- The top of each column of a gantry. The beam rests on it and is levelled from it.
- Datum: the column's centre; y points to the back. The column is a 203 mm square tube with a 6.35 mm wall, welded below.
- Two gussets 9.5 mm thick, also below, run 175 mm outward from the column's sides at y = -45.
- Above lies the beam's pad, on six hollow levelling screws M30 × 1.5 at (±240, -85), (±153, -85) and (±200, 140). Each has a lock nut 45 mm across under the plate, and an M16 bolt runs up through it into the pad and holds the beam down.
- Leads rise from the left column and pass behind the beam, whose back is at y = 51.
- Loads: 4.1 kN down; in an emergency stop, 9 kN along the beam with 11 kN m of tipping.
- 120 a year, indoors.

What loads this plate most is the tipping in an emergency stop. Shared over the six screws by their distance from the middle, 11 kN m puts about 11 kN on each outer one, 138 mm outside the column's wall. So I take 19.05 mm S235 and let the gussets carry the overhang of the front four. The rear two stand 185 mm behind the gussets and hang on the plate alone: 9 kN, 98 mm outside the wall, bends a width of some 140 mm to about 105 MPa, under half the yield point of 225 MPa. That thickness also gives the M30 × 1.5 threads over twelve turns.

The outline is 560 × 300 mm, from y = -120 to 180, which leaves at least 20 mm of steel outside every thread.

The cable window is 150 × 160 mm with its middle at y = 14. Its rear edge, at 94, stays just inside the tube's wall and leaves 43 mm behind the beam for the leads.

Outline and window are laser-cut. The threads are drilled and tapped after the column is welded, so welding can't pull them out of place.

CAD program (FreeCAD, mm):

```python
"""Head plate."""

import FreeCAD as App
import Part
from FreeCAD import Vector


def grid(xs, ys):
    return [(x, y) for x in xs for y in ys]


def both(size):
    return (-size, size)


T_PLATE = 19.05
BASE_R = 10
HEAD_W, HEAD_FRONT, HEAD_REAR = 560, -120, 180
HEAD_SCREWS = grid((-240, -153, 153, 240), (-85,)) + grid(both(200), (140,))  # the rear pair
HEAD_WINDOW = (150, 160, 14)  # the cables' way: width, depth, middle
ADJUSTER = 30


def cut(shape, points, d, depth):
    """Round holes from the XY plane, along its normal."""
    return shape.cut([Part.makeCylinder(d / 2, depth, Vector(x, y, 0)) for x, y in points])


def flat(x0, x1, y0, y1, t, radius=2):
    box = Part.makeBox(x1 - x0, y1 - y0, t, Vector(x0, y0, 0))
    corners = [e for e in box.Edges if e.BoundBox.ZLength > t / 2]
    return box.makeFillet(radius, corners)


width, depth, middle = HEAD_WINDOW
thread = ADJUSTER

plate = flat(*both(HEAD_W / 2), HEAD_FRONT, HEAD_REAR, T_PLATE, BASE_R)
window = flat(*both(width / 2), middle - depth / 2, middle + depth / 2, T_PLATE, BASE_R)
plate = plate.cut(window)
plate = cut(plate, HEAD_SCREWS, thread, T_PLATE)

result = plate
Part.show(result)
```
